A floor robot's drive wheel needs a hub, and a soft tyre is moulded round it afterwards: 70 outside, 18 wide, from z −1 to −19. All sizes are in mm. Zero is the gear case's face on the axle's axis, and the wheel lies at negative z.

The axle has a shoulder at z −7.3. From there to z −14 it is 7.7 thick with two flats 6.2 apart, and a 2.9 screw enters its end. The case's bush boss, 15.4 in diameter, reaches z −7. A ring on the case, 41.2 to 44 in diameter, reaches z −3. A gear pin's seat on the case, 4 in diameter and centred 25.2 from the axle's axis, reaches z −0.9. The axle has 0.2 of end play each way. A fixed wall stands at z −20.4 at its foot, and leans in to z −19.9 beside the top of the tyre.

The wheel carries 19 N and passes 0.69 N m at peak. Hair is the main enemy: it must not find its way to the bush. TPU will not bond to every plastic, so don't count on adhesion. Two per robot, 200,000 a year.

I take acetal, because it keeps its size and the flats of the bore wear little. TPU doesn't stick to it, so shape must hold the tyre. Six keys, each 2.4 mm wide and 1 mm proud of the 60 mm rim, run across it. At peak they share 0.69/0.0305 = 23 N, under 4 N each.

The hub is a dish: a 2 mm web at z −14 to −16, a 2 mm rim and a central boss. The screw's head sits on the web, inside the rim's edge. Six ribs 1.6 mm thick join the boss to the web and stop at z −8, 1 mm clear of the bush boss.

A thin ring with an inner radius of 22.8 mm runs round the outside of the case's ring, with 0.8 mm between them. Hair has to turn twice to get in. This ring ends at z −1.5, 0.5 mm short of the rim's edge, because it sweeps past the gear pin's seat. At z −1 it would be only 0.1 mm from the seat, and the axle can shift 0.2 mm that way, so it would rub. Ending at z −1.5 leaves 0.4 mm at the seat with the axle shifted, and the two rings still overlap by 1.5 mm. The bore is 8 mm with flats 6.4 mm apart and a chamfered mouth. Everything draws along the axle in a two-part mould.

The part in FreeCAD (millimetres):

```python
"""Wheel hub."""

import math
import FreeCAD as App
import Part
from FreeCAD import Vector

DRAFT = 0.7
CLEAR = 3.2
BUSH, BUSH_LIP = (8, 11, 6), 1  # a bush is pressed home on its lip
TYRE_W = 18
RIM_D = 60
HUB_Z = -BUSH[2] - BUSH_LIP - 0.3
UP, DOWN = Vector(0, 0, 1), Vector(0, 0, -1)


def drafted(x0, x1, width, z0, z1, angle=DRAFT):
    """A block from x0 to x1, centred on the x axis, from z0 to z1, and narrowing on the way."""
    height, half = abs(z1 - z0), width / 2
    inset = height * math.tan(math.radians(angle))
    # A wedge narrows along y, so it is turned to stand up or hang down
    block = Part.makeWedge(x0, 0, -half, -half + inset, x0 + inset,
                           x1, height, half, half - inset, x1 - inset)
    block.Placement = App.Placement(Vector(0, 0, z0), App.Rotation(Vector(1, 0, 0), 90 if z1 > z0 else -90))
    return block


def turned(*points):
    """A body of revolution about the z axis, from its (r, z) outline."""
    corners = [Vector(x, 0, z) for x, z in points]
    return Part.Face(Part.makePolygon(corners + corners[:1])).revolve(Vector(0, 0, 0), UP, 360)


r = RIM_D / 2
# The thin ring against hair ends at z -1.5, clear of the gear pin's seat on the case
body = turned((0, -16), (r - 2.2, -16), (r - 2.1, -1 - TYRE_W), (r - 0.05, -1 - TYRE_W), (r, -15), (r - 0.15, -1), (r - 2, -1), (r - 2.3, -14), (24.4, -14), (24.2, -1.5), (22.8, -1.5), (22.6, -14),
              (6.3, -14), (6.2, HUB_Z), (0, HUB_Z))

spoke = [
    drafted(5.5, 23.5, 1.6, -14, HUB_Z - 0.7),
    drafted(r - 1, r + 1, 2.4, -15, -1.5),  # keys for the tyre
    drafted(r - 1, r + 1, 2.4, -15, -18.5),
]
body = body.multiFuse([s.rotated(Vector(0, 0, 0), UP, 60 * i) for i in range(6) for s in spoke]).removeSplitter()

# The bore, with two flats
depth = HUB_Z + 14
bore = Part.makeCone(4, 4 - depth * math.tan(math.radians(0.5)), depth, Vector(0, 0, HUB_Z), DOWN)
body = body.cut(bore.common(drafted(-4.5, 4.5, 6.4, HUB_Z, -14, 0.5)))

# The chamfer at its mouth
body = body.cut(Part.makeCone(7.4 / 2 + 0.6, 7.4 / 2 - 0.1, 0.7, Vector(0, 0, HUB_Z), DOWN))

body = body.cut(Part.makeCylinder(CLEAR / 2, 2, Vector(0, 0, -16)))

result = body
Part.show(result)
```
